- Pushed by thumb, it holds a saw's spindle still while the wheel's screw is turned; released, it must leave the spindle free.
- All distances run outward from the spindle's axis.
- Spindle collar: 30 mm across, with a 6.5 mm cross hole.
- Housing: one line of 10 mm reamed bore. The inner guide runs from 23.5 to 31, a spring seat faces outward at 49, and an outer lug stands from 66 to 70.5.
- Return spring: 11 mm inside, 13 mm outside, from the seat at 49 to 65 at rest; 10 N there, 1 N/mm. The button takes its outer end.
- The button goes in from outside, with the spring already in place.
- Travel 6 mm, with a stop at both ends.
- Screw torque to hold: 12 N m.
- Slurry outside, bearing grease inside: neither may pass.
- 3,000 a year.

It slides in from outside, so nothing inboard of the head may exceed the 10 mm bore. The shank is 9.94 mm, and the spring's outer end rests on a clip that snaps into a groove after assembly. At rest the clip lies against the lug at 66. Pressed, the 15 mm head lands on the lug's outer face after 6 mm.

The 6 mm nose rests 1.5 mm clear of the collar and enters it by 4.5 mm. Its chamfer helps it find the hole.

An O-ring groove, 7.5 mm at its floor, seals the inner guide. It is also the weakest section: 12 N m puts about 920 N on the nose, and 12 mm of lever makes about 270 MPa there. Stainless 420 carries that unhardened and resists the slurry.

Every feature is round, so the button is turned complete from bar, in two lengths so that the full bar backs each cut.

CAD program (FreeCAD, mm):

```python
"""Lock button."""

import FreeCAD as App
import Part
from FreeCAD import Vector

LOCK_COLLAR = (30, 10)
LOCK_D = 10
LOCK_NOSE = 6
LOCK_TRAVEL = 6
LOCK_LUG = (66, 70.5)
LOCK_RING_AT = 29
LOCK_RING = (7.5, 1.5)
LOCK_CLIP = (8, 16, 1)


def turned(profile):
    """A solid of revolution about z through points (diameter, z)."""
    points = [Vector(d / 2, 0, z) for d, z in profile]
    face = Part.Face(Part.makePolygon(points + points[:1]))
    return face.revolve(Vector(0, 0, 0), Vector(0, 0, 1), 360)


LOCK_TIP, LOCK_HEAD, BUTTON_D, LOCK_PIN_D = LOCK_COLLAR[0] / 2 + 1.5, LOCK_LUG[1] + LOCK_TRAVEL, 15, LOCK_D - 0.06
LOCK_PROFILE = [(LOCK_NOSE - 1, LOCK_TIP), (LOCK_NOSE, LOCK_TIP + 0.5), (LOCK_NOSE, LOCK_TIP + 6), (LOCK_PIN_D - 1, LOCK_TIP + 6), (LOCK_PIN_D, LOCK_TIP + 6.5),
                (LOCK_PIN_D, LOCK_HEAD), (BUTTON_D, LOCK_HEAD), (BUTTON_D, LOCK_HEAD + 3), (BUTTON_D - 2, LOCK_HEAD + 4)]
LOCK_GROOVES = [(LOCK_RING[0], LOCK_RING_AT, 2), (LOCK_CLIP[0], LOCK_LUG[0] - 1.1, 1.1)]  # diameter, place, width: O-ring and DIN 6799 clip

button = turned([(0, LOCK_TIP), *LOCK_PROFILE, (0, LOCK_PROFILE[-1][1])])
for d, z, wide in LOCK_GROOVES:
    at = Vector(0, 0, z)
    groove = Part.makeCylinder(BUTTON_D / 2, wide, at).cut(Part.makeCylinder(d / 2, wide, at))
    button = button.cut(groove)

result = button
Part.show(result)
```
